Wanted: the upper skin of a drone's front centre wing, which runs straight through the lower fuselage. Sizes are chordwise (x) from the leading edge, spanwise (y) from the centre, and up (z) from the chord line.

- Chord 340, constant. A lower skin meets yours at both edges.
- Ends: metal boom saddles begin at y = ±719.
- Inside: a 30 mm spar at x = 125, z = 22, and a 28 mm tube at x = 218, z = 14.5.
- At y = ±80, metal mounts 12 mm thick ring both tubes, with an outer radius of 19 mm round the spar and 17.2 mm round the tube.
- Ribs at y = ±100, 225, 350, 475, 600 and 717, to be cut to your inner face.
- Inside the fuselage, 14 mm spacers come up at x = 55 and 188, y = ±80. Cable bundles up to 20 mm thick rise at x = 86 and 164, anywhere within 45 mm of the centre.

At 3.8 g the wing carries about 1,450 Pa. It stands in sun and rain. 60 a year.

The ribs are at most 125 mm apart near the tips and 200 mm across the fuselage, and the spar takes the bending. The skin only has to hold the section and pass air load to the ribs, so 1 mm ABS will do, formed over a plug, routed and painted.

The two tubes set the depth. The inner face rises to about 42 mm near x = 125, which leaves some 5 mm over the spar, and it still clears the rear tube by about 4 mm. The mounts at y = ±80 use up most of that: they clear the skin by 0.9 mm over the spar and 0.5 mm over the rear tube, so the curve can't come lower. That curve is also a good lifting section: steep at the nose, then long and gentle.

I form the sheet longer and trim it to ±718.8, just short of the saddles.

The openings all lie inside the fuselage, out of the airflow. Four 15 mm holes give the spacers 0.5 mm all round. Two slots, 24 × 104 mm with 8 mm corners, pass the cables.

The model, in build123d:

```python
"""Front upper centre skin."""

import math
from build123d import *

BUTT = 0.16
PLAY = 0.2  # between each end of the skin and the boom saddle
SKIN = 1.0
CHORD, TIP_CHORD, TIP_SWEEP = 340, 238, 50
CAMBER, FLAT_SLOPE = (0.26, 0.38, 0.30), 0.027  # weights of the upper curve; slope of the flat underside
WING_BOLT_X, WING_BOLT_Y = (55, 188), 80
SPACER_D = 14
DUCT_X = (86, 164)
PANEL_SPAN = 1211
BOOM_Y = 750
SADDLE_W = 62
ALONG = Plane.XZ.location


def steps(first, last, count):
    return [first + (last - first) * k / count for k in range(count + 1)]


def curve(points):
    return Edge.make_spline([Vector(p) for p in points], parameters=list(range(len(points))))


def loop(*runs):
    """A closed wire through corners (points) and fair curves (lists of points)."""
    ends = [(Vector(run[0]), Vector(run[-1])) if isinstance(run, list) else (Vector(run), Vector(run)) for run in runs]
    edges = []
    for run, (_, last), (following, _) in zip(runs, ends, ends[1:] + ends[:1]):
        if isinstance(run, list):
            edges.append(curve(run))
        if (following - last).length > 1e-6:
            edges.append(Edge.make_line(last, following))
    return Wire(edges)


def area(*runs):
    face = Face(loop(*runs))
    return face if face.normal_at().Z > 0 else -face


def window(x0, x1, y0, y1, radius=0):
    face = area((x0, y0), (x1, y0), (x1, y1), (x0, y1))
    return face.fillet_2d(radius, face.vertices()) if radius else face


def prism(outline, reach):
    """What an outline covers, so far to both sides."""
    normal = outline.normal_at()
    return Solid.extrude(Pos(normal * -reach) * outline, normal * 2 * reach)


def foil_height(t, side):
    """The inside of the skin as a share of the chord; side 1 is the upper one."""
    if side > 0:
        return math.sqrt(t) * (1 - t) * (CAMBER[0] * (1 - t) ** 2 + 2 * CAMBER[1] * t * (1 - t) + CAMBER[2] * t * t)
    return -FLAT_SLOPE * (1 - t) * math.sqrt(1 - max(1 - t / 0.3, 0) ** 6)


def planform(y):
    """Leading edge and chord of the tapered outer wing, y out from its root; this straight skin uses y = 0 throughout."""
    return TIP_SWEEP * y / PANEL_SPAN, CHORD + (TIP_CHORD - CHORD) * y / PANEL_SPAN


def foil_point(t, y, side, out=0):
    """A point that stands out so far from the inside of the skin."""
    nose, chord = planform(y)
    before, here, after = [Vector(nose + SKIN + (chord - SKIN) * u, side * BUTT / 2 + chord * foil_height(u, side)) for u in (max(t - 1e-6, 0), t, t + 1e-6)]
    way = (after - before).normalized() if t else Vector(0, side)
    return here + Vector(-way.Y, way.X) * (side * out)


def foil(y, side, out=0, last=1.0):
    return [foil_point(last * (u * u * (1.6 - 0.6 * u)), y, side, out) for u in steps(0, 1, 20)]


def wing_sheet(side, ends):
    """A skin between two sections (place along the span, y that planform takes)."""
    return Solid.make_loft([Pos(0, at, 0) * ALONG * loop(foil(y, side, SKIN), foil(y, side)[::-1]) for at, y in ends], ruled=True)


WING_BOLTS = [(x, y) for y in (-WING_BOLT_Y, WING_BOLT_Y) for x in WING_BOLT_X]


def cable_slots():
    return [window(x - 12, x + 12, -52, 52, 8) for x in DUCT_X]


CENTRE_HALF = BOOM_Y - SADDLE_W / 2 - PLAY
CENTRE_ENDS = [(-BOOM_Y, 0), (BOOM_Y, 0)]


def centre_plan(holed):
    with BuildSketch() as plan:
        add(window(-5, CHORD - 0.5, -CENTRE_HALF, CENTRE_HALF))
        if holed:  # inside the fuselage
            add(cable_slots(), mode=Mode.SUBTRACT)
            with Locations(*WING_BOLTS):
                Circle(SPACER_D / 2 + 0.5, mode=Mode.SUBTRACT)
    return plan.face()


side = 1
holed = True
sheet = wing_sheet(side, CENTRE_ENDS)
plan = centre_plan(holed)

with BuildPart() as skin:
    add(sheet)
    add(prism(Face(plan.outer_wire()), 60), mode=Mode.INTERSECT)
    for hole in plan.inner_wires():
        add(prism(Face(hole), 60), mode=Mode.SUBTRACT)

result = skin.part
```
